- Job: one of two identical side supports for a quadcopter's camera. The pilot sets the tilt by hand, and it must stay put and stop at 0 and 40° up.
- Datum: the camera's pivot, x to the tail, z up.
- The camera is 19 mm wide and weighs 8 g. Each side has an M2 thread at the pivot and another 5.6 mm behind it. Nylon washers sit between case and cheek.
- Deck 22 mm below the pivot, 2 mm thick; roof 13 mm above, 1.5 mm thick. Both have slots 10 x 2.3 mm with round ends, centred at x = -5.5.
- Standoffs set the roof's height at 35 mm, accurate to 0.02 mm. The roof must clamp the cheek.
- A 5 mm post stands at x = -17, partly in the cheek's plane.
- The shop can't cut carbon laminate.
- 1,000 a year, dry use.

Two M2 screws do everything on each side. One turns in a plain hole at the pivot. The other runs in an arc slot of 5.6 mm radius, whose ends stop the camera at 0 and 40°, with the 0.3 mm of play in the slot allowed for. Tightened, they squeeze the washers and hold the angle.

Phenolic laminate, 2 mm thick to enter the 2.3 mm slots, is routed to shape. The load is only 8 g, so the outline follows the screws: it bulges behind the pivot, where about 1.8 mm of sheet stays outside the slot. The front edge is at x = -13.5, 1 mm short of the post.

The shoulders are 35.05 mm apart, held to 0.03 mm, so the roof bears on them, though at the worst limits it only just touches. Tabs 8.2 mm wide go through both plates. Their square corners clear the slots' round ends by 0.12 mm. Small 1 mm radius reliefs beside each tab let the shoulders seat flat.

The model, in FreeCAD:

```python
"""Camera cheek. Drawn flat: x along the body from the camera's pivot, y up from the deck."""

import math
import FreeCAD as App
import Part
from FreeCAD import Vector

PLATE_T = 2
TOP_T = 1.5
M2 = 2
M2_CLEAR = 2.3
BODY_H = 35
PINCH = 0.05  # the cheek stands proud of the standoffs, so that the roof clamps it
CHEEK_X = -56.5
CAMERA_X = -51
CAMERA_UP = 22
TILT = 40
TILT_R = 5.6
CHEEK_FRONT, CHEEK_FOOT, CHEEK_BACK, TAB_W, RELIEF_R = -13.5, 3.5, 9.5, 8.2, 1  # the tabs' corners clear the slots' round ends


def line(*points):
    return Part.makePolygon([Vector(x, y, 0) for x, y in points])


def relief(x, y, bulge):
    return Part.Arc(Vector(x - RELIEF_R, y, 0), Vector(x, y + bulge, 0), Vector(x + RELIEF_R, y, 0)).toShape()


def swing(radius, angle):
    a = math.radians(angle)
    return Vector(radius * math.cos(a), CAMERA_UP + radius * math.sin(a), 0)


def corners(shape, test):
    """The upright edges whose place in the plan passes the test."""
    return [e for e in shape.Edges
            if abs(e.CenterOfMass.z - PLATE_T / 2) < 1e-4 and test(e.CenterOfMass.x, e.CenterOfMass.y)]


tab_x, height = CHEEK_X - CAMERA_X, BODY_H + PINCH
left, right = tab_x - TAB_W / 2, tab_x + TAB_W / 2
bottom, top = -PLATE_T, BODY_H + TOP_T
left_out, right_out = left - 2 * RELIEF_R, right + 2 * RELIEF_R

# reliefs let the shoulders seat
plan = Part.Wire([
    line((right_out, 0), (CHEEK_FOOT, 0), (CHEEK_FOOT, 8), (CHEEK_BACK, CAMERA_UP), (CHEEK_FOOT, height), (right_out, height)),
    relief(right + RELIEF_R, height, -RELIEF_R),
    line((right, height), (right, top), (left, top), (left, height)),
    relief(left - RELIEF_R, height, -RELIEF_R),
    line((left_out, height), (CHEEK_FRONT, height), (CHEEK_FRONT, 0), (left_out, 0)),
    relief(left - RELIEF_R, 0, RELIEF_R),
    line((left, 0), (left, bottom), (right, bottom), (right, 0)),
    relief(right + RELIEF_R, 0, RELIEF_R),
])
cheek = Part.Face(plan).extrude(Vector(0, 0, PLATE_T))
cheek = cheek.makeFillet(10, corners(cheek, lambda x, y: 1 < y < height - 1))

play = math.degrees((M2_CLEAR - M2) / 2 / TILT_R)
start, end = -play, play - TILT
middle = (start + end) / 2
inner, outer = TILT_R - M2_CLEAR / 2, TILT_R + M2_CLEAR / 2
start_tip = swing(TILT_R, start) + App.Rotation(Vector(0, 0, 1), start).multVec(Vector(0, M2_CLEAR / 2, 0))
end_tip = swing(TILT_R, end) + App.Rotation(Vector(0, 0, 1), end).multVec(Vector(0, -M2_CLEAR / 2, 0))
slot = Part.Wire([
    Part.Arc(swing(outer, start), swing(outer, middle), swing(outer, end)).toShape(),
    Part.Arc(swing(outer, end), end_tip, swing(inner, end)).toShape(),
    Part.Arc(swing(inner, end), swing(inner, middle), swing(inner, start)).toShape(),
    Part.Arc(swing(inner, start), start_tip, swing(outer, start)).toShape(),
])
cheek = cheek.cut(Part.Face(slot).extrude(Vector(0, 0, PLATE_T)))
cheek = cheek.cut(Part.makeCylinder(M2_CLEAR / 2, PLATE_T, Vector(0, CAMERA_UP, 0)))

result = cheek
Part.show(result)
```
